- Cross wall of a small guided trolley. It supports the deck and takes the suspension's load. One per vehicle, 300 a year.
- Datum: centre line at floor; x across, z up, mm.
- Side walls 337 apart inside, with slots for a locating tab at z 95. Floor cover at z 28, deck at z 206.
- An axle bracket pushes up at x ±55 to 58, z 70, with 540 N a side, bumps included.
- Axle and sensor-screw drivers need the space below z 61 out to x ±140. Two rocking arms, x ±63.5 to 117.5, top at z 65, pass through.
- Rails fill x ±151 to 168 up to z 30. Rack bolts come down at x ±138.
- Straight screwdrivers pass at x ±40, z 91 and 116, and at x ±80 and ±143, z 89 and 102.
- Cable bundles pass at x 0 and ±100, z 172 (25 mm grommets), and x ±156, z 49.5 (16 mm).
- Electronics behind it need cooling air.
- Welded to it: a shelf in front at z 61 to 63, the electronics' shelf behind at z 128 to 130, and behind it the channels of the side grips, x ±136.5 to 168.5, z 148.5 to 183.5, whose ends it closes.

This is a flat plate full of openings, so it is laser-cut from 2 mm DC01, welded in and coated with the body. It is 336.7 mm wide, with a tab on each side that enters the wall's slot.

The main choice is where metal stays. Three windows from z 82 to 122 let the screwdrivers through. They are spaced so that a 13 mm post stands right above each bracket shoulder: 540 N on 13 × 2 mm is 21 MPa.

Below, the plate is open to z 61 for the axle, and to z 70 over the arms, which leaves 5 mm above them at rest. The top corners are cut away beyond x 130, clear of the rack bolts, so the deck rests on 260 mm of edge.

Twelve slots of 30 × 6 mm let air in. Pairs of small slots under the upper grommets take cable ties.

CAD program (FreeCAD, mm):

```python
"""Front bulkhead, drawn flat: y here is the height above the floor (the brief's z), and the sheet's thickness runs forward along z."""

import FreeCAD as App
import Part
from FreeCAD import Vector

WIDTH = 340
BASE_Z = 25  # ground clearance
BASE_T = 3
SHELL_H = 178
WALL, PLATE = 1.5, 2  # sheet of the skin, and of the inner frame
WELD_GAP = 0.15  # on each side of the inner frame; the thin shell springs for the rest of the tolerance
SHELL_Z = BASE_Z + BASE_T
DECK_Z = SHELL_Z + SHELL_H
SIDE_X = WIDTH / 2
INNER_X = SIDE_X - WALL
FRAME_X = INNER_X - WELD_GAP
SIDES = (1, -1)  # left, right
POCKET_Z = 36
POCKET_H = 27
CORNER_SENSOR_X, CORNER_SENSOR_Z = 156, POCKET_Z + POCKET_H / 2
TAB_L = 10
CASTOR_SHELF_Z = 61
BULKHEAD_TAB_Z = 95
VENT, VENT_AT, VENT_PITCH, VENTS = (30, 6), (50, 155), 10, 6  # cool air comes in from the nose, clear of the tyres' spray
SHOULDER_X, SHOULDER_Z = 130, 184  # the bulkhead's top corners clear the fixture holes
PANEL_WINDOWS = ((-106, 86), (0, 100), (106, 86))  # middle and width: a straight driver reaches screen and lamps through the bulkhead
PANEL_WINDOW_Z, PANEL_WINDOW_H, PANEL_WINDOW_R = 102, 40, 5
RAIL_W = 17
LARGE_GROMMET = (25, 19, 31)
SMALL_GROMMET = (16, 12, 21)
HARNESS_X, HARNESS_Z = 100, 172
TIE_SLOT, TIE_PITCH, TIE_Z = (6, 2.5), 7, 150  # a cable tie holds each bundle under its grommet
WHEEL_W = 25
TRACK = 268
COLLAR_L = 8
MOTOR_X = TRACK / 2 - WHEEL_W / 2 - COLLAR_L  # the gearbox's flange
ARM_T = 4
ARM_W = 54
ARM_X = MOTOR_X + ARM_T - ARM_W / 2
ARM_ROOM, ARM_NOTCH_Z = 3, 70  # round the arm, where it passes bulkhead and front shelf
AXLE_NOTCH_X = 140  # the front bulkhead is open under the shelf, for the axle and for the driver of the sensor plates' screws
HANGER_T = 3
HANGER_W = 116
WINDOW_R = 4
HARNESS_HOLES = [(x, HARNESS_Z) for x in (-HARNESS_X, 0, HARNESS_X)]
CORNER_LEAD_HOLES = [(s * CORNER_SENSOR_X, CORNER_SENSOR_Z) for s in SIDES]


def holes(places, diameter):
    """Round holes as solids of their own, for the caller to add or subtract."""
    return [Part.makeCylinder(diameter / 2, PLATE, Vector(x, y, 0)) for x, y in places]


def rounded_block(x, y, width, height, radius):
    """A block as thick as the sheet, centred on x and y, with rounded corners."""
    block = Part.makeBox(width, height, PLATE, Vector(x - width / 2, y - height / 2, 0))
    return block.makeFillet(radius, [e for e in block.Edges if e.BoundBox.ZLength > PLATE / 2])


def upright_slot(x, y, length, width):
    """A slot along y, centred on x and y; the length is overall."""
    r = width / 2
    low, high = y - length / 2 + r, y + length / 2 - r
    wire = Part.Wire([
        Part.LineSegment(Vector(x + r, low, 0), Vector(x + r, high, 0)).toShape(),
        Part.Arc(Vector(x + r, high, 0), Vector(x, high + r, 0), Vector(x - r, high, 0)).toShape(),
        Part.LineSegment(Vector(x - r, high, 0), Vector(x - r, low, 0)).toShape(),
        Part.Arc(Vector(x - r, low, 0), Vector(x, low - r, 0), Vector(x + r, low, 0)).toShape(),
    ])
    return Part.Face(wire).extrude(Vector(0, 0, PLATE))


def bulkhead_outline():
    """A bulkhead stands between the side walls from the base plate to the deck, which it carries."""
    sheet = Part.makeBox(2 * FRAME_X, SHELL_H, PLATE, Vector(-FRAME_X, SHELL_Z, 0))
    tabs = Part.makeBox(WIDTH, TAB_L, PLATE, Vector(-SIDE_X, BULKHEAD_TAB_Z - TAB_L / 2, 0))
    outline = sheet.fuse(tabs).removeSplitter()
    cutters = []
    for s in SIDES:
        cutters.append(rounded_block(s * SIDE_X, DECK_Z, 2 * (SIDE_X - SHOULDER_X), 2 * (DECK_Z - SHOULDER_Z), PLATE))
        cutters.append(rounded_block(s * INNER_X, SHELL_Z, 2 * (RAIL_W + PLATE), 4 * PLATE, 1))  # passes the bottom rail
    for x, wide in PANEL_WINDOWS:
        cutters.append(rounded_block(x, PANEL_WINDOW_Z, wide, PANEL_WINDOW_H, PANEL_WINDOW_R))
    cutters += holes(HARNESS_HOLES, LARGE_GROMMET[0])
    cutters += holes(CORNER_LEAD_HOLES, SMALL_GROMMET[0])
    return outline.cut(cutters)


inner, outer = HANGER_W / 2 - HANGER_T - WINDOW_R, ARM_X + ARM_W / 2 + ARM_ROOM
bulkhead = bulkhead_outline()

# axle and arms come in from below
bulkhead = bulkhead.cut(rounded_block(0, SHELL_Z, 2 * AXLE_NOTCH_X, 2 * (CASTOR_SHELF_Z - SHELL_Z), WINDOW_R))
# the hanger's shoulders bear under these edges
bulkhead = bulkhead.cut([
    rounded_block(s * (inner + outer) / 2, SHELL_Z, outer - inner, 2 * (ARM_NOTCH_Z - SHELL_Z), WINDOW_R)
    for s in SIDES
])

slots = []
for s in SIDES:
    for i in range(VENTS):
        slots.append(upright_slot(s * VENT_AT[0] + (i - (VENTS - 1) / 2) * VENT_PITCH, VENT_AT[1], *VENT))
for x, _ in HARNESS_HOLES:
    for s in SIDES:
        slots.append(upright_slot(x + s * TIE_PITCH / 2, TIE_Z, *TIE_SLOT))
bulkhead = bulkhead.cut(slots)

result = bulkhead.removeSplitter()
Part.show(result)
```
